We need the outer body of a robot hand's thumb, which bends about one axis. Datum: that axis; z points away from the tip, y to the thumb's back.

1. It is fixed to a metal frame 16 mm wide, with its back face at y = 17. The frame has four M2 threads there (x = ±4, z = 0.5 and -6.5) and a 2 mm cross hole at y = -1.3, z = -11.3.
2. A gearmotor, 12 x 10 mm and 30 long, hangs from the frame at y = 10, from z = -10.9 down. The body must slip over it.
3. The tip should be about 80 mm from the axis, to meet the index finger.
4. Two touch sensors, 15 x 9.4 mm with a snap bead, go near root and tip. Their leads pass the motor to the frame.
5. Peak torque is 0.55 N m, or 8 N on the tip sensor, toward the back.
6. 50 a year.

A motor inside, a curved outside and wire passages between them: milled, this would be several pieces. Sintered PA12 makes it one, with no mould for 50 a year.

The body is a hollow sleeve that slides over the motor with 0.3 mm to spare at each side, and it tapers to a tip 81 mm from the axis. Passages of 2.4 mm bring both sensors' leads into the motor's room. Each sensor has a rimmed pocket with a groove for its bead, and the one at the root is turned 38 degrees round the motor.

Grip must not hang on small screws in nylon. Two cheeks take a 2 mm cross pin through the frame, and a collar round the gearhead stands 0.2 mm under the frame. The 2 mm back plate can't brace the thumb alone: 8 N at 55 mm from the pin would press its top edge on the frame with 30 N and bend its root at 42 MPa, where sintered PA12 breaks at about 48. The screws hold the plate first, with 6 N each. Should their seats give, the collar's back, 17.5 mm from the pin, is meant to land on the frame with 25 N once the thumb has turned 0.7 degrees. As drawn it comes too late: at the motor's end, 29.6 mm below the pin, the sleeve would have moved 0.34 mm by then and has only 0.3 mm to spare, so its front wall leans on the motor first, with up to 15 N. Inside, that wall must get a groove 8 mm wide and 0.5 mm deep along the flat of the motor's can; over 1 mm of wall remains. Then the collar lands first, and the pin carries about 26 N, or 4 MPa in the cheeks. The four countersunk M2 screws have 2.4 mm holes, so that they enter in spite of the scatter of sintering. Their heads centre themselves, though: a seat that is 0.2 mm off leaves its head as much proud, on one flank, and is dressed with a 90 degree countersink.

CAD program (build123d, mm):

```python
"""Thumb. Slides over the gearmotor of its own knuckle frame, whose coordinates it shares."""

import math
from build123d import *

CLEAR = {1.6: 1.8, 2: 2.2, 3: 3.4, 4: 4.5, 5: 5.5, 6: 6.6}
SUNK_HEAD = {2: (4.48, 1.3), 3: (6.72, 2), 4: (8.96, 2.5), 5: (11.2, 3)}  # ISO 10642: head, key
PALM_WALL = 2
FRAME_W = 16
FRAME_BACK = 17
FRAME_Z = (-10.9, -8.4)
FRAME_TOP = 3.2
FRAME_SCREWS = [(x, z) for z in (0.5, -6.5) for x in (-4, 4)]
THUMB_CLEAR = 2.4  # ISO 273 medium for M2, which lets the shanks pass in spite of the scatter of the sintered thumb
MOTOR_PLAY = 0.3
THUMB_LEAD = (4.1, 2.6)
THUMB_LOCK = (-1.3, -11.3)
THUMB_LUG = -13.5
THUMB_CHEEK = 10
WORM_OFFSET = 10
N20 = (12, 10, 30)
SMALL_PIN = 2
NYLON_PLAY = 0.2
TIGHT = 0.02
THUMB_POD_ROWS = [(-13.7, 9.6, -2.5, 19.5), (-21, 10.3, -3, 20.2), (-31, 10, -2.2, 20.4)]
THUMB_ROWS = [(-29, 9, 0.6, 19.8), (-41, 9.2, 2.4, 21.5), (-52, 8.9, 2.8, 21), (-63, 8.2, 1.4, 17), (-71, 7.3, -0.8, 12), (-77.5, 6, -2.4, 7), (-81, 3.9, -1.8, 3.2)]
THUMB_SENSORS = [(-3.6, -23, -6, 38), (-1.5, -66.5, 12, 0)]  # y, z, tilt, roll about the motor
THUMB_CHANNEL = [(0, 8, -42), (0, 8, -58), (0, 1.8, -65.5)]
TIP_DOME = (15, 9.4)
DOME_SINK = 2.3
DOME_BEAD = (0.45, 0.6)
TIP_BOARD_T = 0.8
X, Y, Z = Vector(1, 0, 0), Vector(0, 1, 0), Vector(0, 0, 1)
UPRIGHT = (Align.CENTER, Align.CENTER, Align.MIN)
CUT = Mode.SUBTRACT


class Outline(BaseSketchObject):
    """A polygon through corners (u, v), or (u, v, radius) where one is rounded."""

    def __init__(self, *corners, mode=Mode.ADD):
        face = Face(Wire.make_polygon([c[:2] for c in corners]))
        for u, v, r in (c for c in corners if len(c) == 3):
            face = face.fillet_2d(r, [face.vertices().sort_by_distance((u, v, 0))[0]])
        super().__init__(face, mode=mode)


class Panel(Outline):
    """A rectangle from u0 to u1 and from v0 to v1."""

    def __init__(self, u0, u1, v0, v1, r=0, mode=Mode.ADD):
        super().__init__(*[(u, v, r) if r else (u, v) for u, v in ((u0, v0), (u1, v0), (u1, v1), (u0, v1))], mode=mode)


class Oval(BaseSketchObject):
    """A section between an ellipse and a rectangle."""

    def __init__(self, half, v0, v1, fullness=2.8):
        bulge = lambda t: math.copysign(abs(t) ** (2 / fullness), t)
        points = [(half * bulge(math.cos(a)), (v0 + v1) / 2 + (v1 - v0) / 2 * bulge(math.sin(a))) for a in (math.radians(15 + 30 * k) for k in range(12))]
        super().__init__(Face(Wire([Edge.make_spline(points, periodic=True, parameters=list(range(13)))])))


def at_y(y):
    """The sketch plane (x, z) at y; it extrudes toward -y."""
    return Plane.XZ.offset(-y)


def facing(point, way, across=None):
    return Location(Plane(origin=point, z_dir=way, x_dir=across))


def drilled(points, way, d, depth, mode=CUT):
    with Locations([facing(p, way) for p in points]):
        Cylinder(d / 2, depth, align=UPRIGHT, mode=mode)


def countersunk(points, way, size, depth):
    head = SUNK_HEAD[size][0]
    drilled(points, way, CLEAR[size], depth)
    with Locations([facing(p, way) for p in points]):
        Cone(head / 2, size / 2, (head - size) / 2, align=UPRIGHT, mode=CUT)


def channel(points, d):
    """A round passage through a sintered piece."""
    for a, b in zip(points, points[1:]):
        drilled([a], Vector(b) - Vector(a), d, math.dist(a, b))
    if points[1:-1]:
        with Locations(points[1:-1]):
            Sphere(d / 2 + 0.1, mode=CUT)


def lofted(rows):
    loft([Plane.XY.offset(z) * oval_section(*row) for z, *row in rows])


def oval_section(half, front, back):
    with BuildSketch() as section:
        Oval(half, front, back)
    return section.sketch


def motor_room():
    with BuildSketch() as room:
        with Locations((0, WORM_OFFSET)):
            RectangleRounded(N20[0] + 2 * MOTOR_PLAY, N20[1] + 2 * MOTOR_PLAY, 2 * MOTOR_PLAY)
    return room.sketch


def sensor_seat(y, z, tilt=0, roll=0):
    """A sensor's place on the front of a segment: z out of it, x along the segment."""
    return Pos(0, WORM_OFFSET, z) * Rot(0, 0, roll) * Pos(0, y - WORM_OFFSET, 0) * Rot(-tilt, 0, 0) * facing((0, 0, 0), -Y, Z)


def sensor_pocket(seat):
    """A raised rim with a pocket for the board, a groove for the dome's bead, and room for the wires beneath."""
    plane, (length, width) = Plane(seat), TIP_DOME
    extrude(plane * stadium(length + 2.8, width + 2.8), -DOME_SINK - 2)
    extrude(plane * stadium(length + 3, width + 3), width, mode=CUT)
    extrude(plane * stadium(length + 0.1, width + 0.1), -DOME_SINK, mode=CUT)
    extrude(plane.offset(TIP_BOARD_T - DOME_SINK) * stadium(length + 2 * DOME_BEAD[0] + 0.1, width + 2 * DOME_BEAD[0] + 0.1), DOME_BEAD[1], mode=CUT)
    extrude(plane * stadium(length - 2.5, width - 2.5), -DOME_SINK - 1.2, mode=CUT)


def stadium(length, width):
    with BuildSketch() as outline:
        SlotOverall(length, width)
    return outline.sketch


with BuildPart() as thumb:
    lofted(THUMB_ROWS)
    lofted(THUMB_POD_ROWS)
    with BuildSketch(at_y(FRAME_BACK)):
        Panel(0.3 - FRAME_W / 2, FRAME_W / 2 - 0.3, THUMB_LUG - 4, FRAME_TOP + 0.3, 2)
    extrude(amount=PALM_WALL, dir=Y)
    with BuildSketch(Plane.XY.offset(FRAME_Z[0] - NYLON_PLAY)):  # collar round the gearhead
        Panel(0.3 - FRAME_W / 2, FRAME_W / 2 - 0.3, WORM_OFFSET - N20[1] / 2, FRAME_BACK)
    extrude(amount=THUMB_LUG - FRAME_Z[0] - 1)
    for x in (FRAME_W / 2 + 0.15, -THUMB_CHEEK):  # cheeks for the lock pin; with the back's screws it carries the grip
        with BuildSketch(Plane.YZ.offset(x)):
            with Locations(THUMB_LOCK):
                Circle(SMALL_PIN / 2 + 1.6)
            Panel(3, 10, THUMB_LUG - 6, THUMB_LUG - 1)
            make_hull()
        extrude(amount=THUMB_CHEEK - FRAME_W / 2 - 0.15)
    drilled([(-THUMB_CHEEK, *THUMB_LOCK)], X, SMALL_PIN - TIGHT, 2 * THUMB_CHEEK)
    for sensor in THUMB_SENSORS:
        sensor_pocket(sensor_seat(*sensor))
    extrude(Plane.XY.offset(FRAME_Z[0]) * motor_room(), -N20[2] - 2.5, mode=CUT)
    with BuildSketch(Plane.XY.offset(FRAME_Z[0])):  # the leads pass the gearbox here
        Panel(-N20[0] / 2 - MOTOR_PLAY, N20[0] / 2 + MOTOR_PLAY, THUMB_LEAD[1] - 1.5, WORM_OFFSET, 0.6)
    extrude(amount=-17.5, mode=CUT)
    channel([sensor_seat(*THUMB_SENSORS[0]).position, (4, 4, THUMB_SENSORS[0][1])], 2.4)
    channel(THUMB_CHANNEL, 2.4)
    screws = [(x, FRAME_BACK + PALM_WALL, z) for x, z in FRAME_SCREWS]
    countersunk(screws, -Y, 2, PALM_WALL)
    drilled(screws, -Y, THUMB_CLEAR, PALM_WALL)

result = thumb.part
```
